Four of these a year turn the hips of a powered walking frame. Datum: the point where hip axis and pinion axis cross at right angles; distances along the hip axis run inboard.

- Pinion: 12 straight bevel teeth, module 2, 20°, profile shift +0.35; ratio 3.5; teeth begin 31 mm from the hip axis.
- Lug: flat face at -0.5 mm, 25.47 mm spigot. On a 20 mm radius it has three 6 mm dowels and, midway between them, three M4 clearance holes. One dowel lies on the middle line of the wheel's rim.
- A bearing boss 46 mm across ends at 5.7 mm, with a 1.2 mm thrust washer on it.
- A fixed guard, 0 to 1.5 mm, has a 50.6 mm hole round the hub.
- Chamber: 43.5 mm radius, 21.5 deep. A block fills 80° of it from 30.5 mm radius outward, and the wheel must meet the block at both ends of 120° travel.
- Torque: 76 N m at peak, in grease.

The hip turns only 120°, so a full ring of teeth would be wasted. With 80° of the chamber blocked, a rim of 160° leaves just that travel, and its two ends serve as the stops. It has 17 tooth gaps at the pitch of a 42-tooth wheel.

At peak torque the teeth carry about 76 / 0.0365 = 2.1 kN at their middle. That calls for a hard flank on a tough core, hence case-hardened 16MnCr5. The blank is turned, then holes and teeth are milled in one set-up. The dowel holes get their last reaming after hardening, through wheel and lug screwed together. A groove between hub and teeth lets the cutter run out.

The wheel is dished: a 48 mm bore clears the bearing boss by 1 mm all round and leaves a 5 mm web. The web sits on the lug's spigot, takes the torque through three dowels and is threaded for three M4 screws. A 50 mm neck runs inside the guard.

The model, in CadQuery:

```python
"""Bevel wheel."""

import math
import cadquery as cq

TIGHT = 0.02  # holes for pressed pins are so much under size
LEAD = 0.5  # lead-in chamfer
BREAK = 0.3  # chamfer of the neck, and small allowances
EDGE = 1  # chamfer of the bore for the spigot, and overlap of cuts
SMALL_CORNER = 3.5
SLOT_W = 13
BOSS_Z = -5.7
LUG_T = 12
LUG_Z = (SLOT_W - LUG_T) / 2
LUG_BOLT_R = 20
LUG_DOWEL_D = 6
SPACER_T = 1.2
WEB_Z = BOSS_Z + SPACER_T
WHEEL_SEAT_D = 25.5
PINION, WHEEL, PRESSURE_ANGLE = 0, 1, 20
SHIFT, ADDENDUM = {PINION: 0.35, WHEEL: -0.35}, {PINION: 1, WHEEL: 0.9}  # the wheel's tips clear the pinion's round roots
FLANK_DEPTH, BACKLASH, WHEEL_BACK = 0.8, 0.08, 9  # in modules
SECTOR = 160
SECTOR_TOOTHED = 145
NECK_D, NECK_Z, DISH_D, DISH_BORE, DISH_FILLET = 50, -1.8, 54, 48, 0.8


class Drive:
    """The sizes and ratings of a joint's drive."""

    def __init__(self, module, teeth, toe):
        self.module = module
        self.teeth = teeth  # of pinion and wheel
        self.toe = toe  # the station of the teeth's small end
        self.wheel_back = round(WHEEL_BACK * module)
        self.cone_l = module * math.hypot(*teeth) / 2


HIP = Drive(module=2, teeth=(12, 42), toe=31)


def turned(point, degrees):
    """A point of a sketch, turned about the origin."""
    c, s = math.cos(math.radians(degrees)), math.sin(math.radians(degrees))
    return point[0] * c - point[1] * s, point[0] * s + point[1] * c


def circles(part, d):
    """A part's round edges of one diameter, from the lowest up."""
    edges = part.edges("%CIRCLE").filter(lambda edge: math.isclose(edge.radius(), d / 2, abs_tol=1e-6))
    return sorted(edges.vals(), key=lambda edge: edge.Center().z)


def wheel_dowels(middle):
    return [turned((LUG_BOLT_R, 0), middle + 120 * k) for k in range(3)]


def wheel_screws(middle):
    return wheel_dowels(middle + 60)


def cone_angle(drive, gear):
    return math.asin(drive.teeth[gear] / math.hypot(*drive.teeth))


def heel_point(drive, gear, height):
    """A point at the large end of the teeth, so many modules above the pitch cone; the apex is the origin, the gear lies toward +z."""
    c, s, up = math.cos(cone_angle(drive, gear)), math.sin(cone_angle(drive, gear)), height * drive.module
    return cq.Vector(drive.cone_l * s + up * c, 0, drive.cone_l * c - up * s)


def tooth_tip(drive, gear):
    return heel_point(drive, gear, ADDENDUM[gear] + SHIFT[gear])


def gap_side(drive, gear):
    """One side of a tooth gap at the heel: half of the round root, and the flank, a spherical involute."""
    alpha, pitch, shift = math.radians(PRESSURE_ANGLE), cone_angle(drive, gear), SHIFT[gear]
    base, step = math.asin(math.sin(pitch) * math.cos(alpha)), drive.module / drive.cone_l
    half_gap = (math.pi / 2 - 2 * shift * math.tan(alpha) + BACKLASH / 2) / drive.teeth[gear]

    def unrolled(cone):
        return math.acos(math.cos(cone) / math.cos(base)) / math.sin(base) - math.acos(math.tan(base) / math.tan(cone))

    def point(cone):
        around = half_gap + unrolled(cone) - unrolled(pitch)
        ray = cq.Vector(math.sin(cone) * math.cos(around), math.sin(cone) * math.sin(around), math.cos(cone))
        return ray * (drive.cone_l ** 2 / ray.dot(heel_point(drive, gear, 0)))

    start, end = max(base + 0.01 * step, pitch + (shift - FLANK_DEPTH) * step), pitch + (shift + 1.2) * step
    flank = cq.Edge.makeSpline([point(start + (end - start) * (k / 8) ** 1.5) for k in range(9)])
    foot, way = flank.positionAt(0), flank.tangentAt(0) * -1
    root = cq.Edge.makeTangentArc(foot, way, cq.Vector(foot.x, -foot.y, foot.z))
    return cq.Edge.makeTangentArc(foot, way, root.positionAt(0.5)), flank


def tooth_gap(drive, gear):
    """One gap, on +x, tapering toward the apex."""
    root, flank = gap_side(drive, gear)
    side = [root, flank, cq.Edge.makeLine(flank.positionAt(1), heel_point(drive, gear, 3))]
    section = cq.Wire.assembleEdges(side + [edge.mirror("XZ") for edge in reversed(side)])
    # the small end lies in the groove between dish and teeth
    return cq.Solid.makeLoft([section.scale(size) for size in (0.7, 1.1)], True)


def wheel_profile(drive):
    tip = tooth_tip(drive, WHEEL)
    toe_depth = tip.z * drive.toe / tip.x
    groove = run_out_depth(drive)
    return [
        (WHEEL_SEAT_D / 2, -WEB_Z),
        (WHEEL_SEAT_D / 2, EDGE - LUG_Z),
        (WHEEL_SEAT_D / 2 + EDGE, -LUG_Z),
        (NECK_D / 2 - BREAK, -LUG_Z),
        (NECK_D / 2, BREAK - LUG_Z),
        (NECK_D / 2, -NECK_Z),
        (DISH_D / 2, -NECK_Z),
        (DISH_D / 2, groove),
        (drive.toe, groove),
        (drive.toe, toe_depth),
        (tip.x, tip.z),
        (tip.x, drive.wheel_back),
        (DISH_BORE / 2 + LEAD, drive.wheel_back),
        (DISH_BORE / 2, drive.wheel_back - LEAD),
        (DISH_BORE / 2, -WEB_Z),
    ]


def sector(drive):
    """The wheel seen along its axis, with the sector's middle on +x."""
    rim = tooth_tip(drive, WHEEL).x - BREAK
    inner = DISH_D / 2 + BREAK
    return (
        cq.Workplane("XY", origin=(0, 0, -EDGE))
        .moveTo(*turned((inner, 0), -SECTOR / 2))
        .lineTo(*turned((rim, 0), -SECTOR / 2))
        .threePointArc((rim, 0), turned((rim, 0), SECTOR / 2))
        .lineTo(*turned((inner, 0), SECTOR / 2))
        .threePointArc((-inner, 0), turned((inner, 0), -SECTOR / 2))
        .close()
        .extrude(drive.wheel_back + 2 * EDGE)
        .edges("|Z")
        .fillet(SMALL_CORNER - BREAK)
    )


def gap_angles(drive):
    pitch = 360 / drive.teeth[WHEEL]
    each_way = int(SECTOR_TOOTHED / 2 / pitch)
    return [k * pitch for k in range(-each_way, each_way + 1)]


def run_out_depth(drive):
    """Floor of the groove between dish and teeth, in which the cutter leaves each gap."""
    root = gap_side(drive, WHEEL)[0].positionAt(1)
    return round(root.z * drive.toe / root.x + BREAK, 1)


drive = HIP

gap = tooth_gap(drive, WHEEL)
gaps = cq.Compound.makeCompound(
    [gap.moved(cq.Location((0, 0, 0), (0, 0, 1), angle)) for angle in gap_angles(drive)]
)
below = cq.Workplane("XY", origin=(0, 0, -EDGE))
screw_holes = below.pushPoints(wheel_screws(0)).circle(4 / 2).extrude(drive.wheel_back)
dowel_holes = below.pushPoints(wheel_dowels(0)).circle((LUG_DOWEL_D - TIGHT) / 2).extrude(drive.wheel_back)

wheel = cq.Workplane("XZ").polyline(wheel_profile(drive)).close().revolve(360, (0, 0, 0), (0, 1, 0))
wheel = wheel.newObject([circles(wheel, DISH_BORE)[0], circles(wheel, DISH_D)[-1]]).fillet(DISH_FILLET)
wheel = wheel.intersect(sector(drive)).cut(screw_holes).cut(dowel_holes).cut(gaps)

result = wheel
```
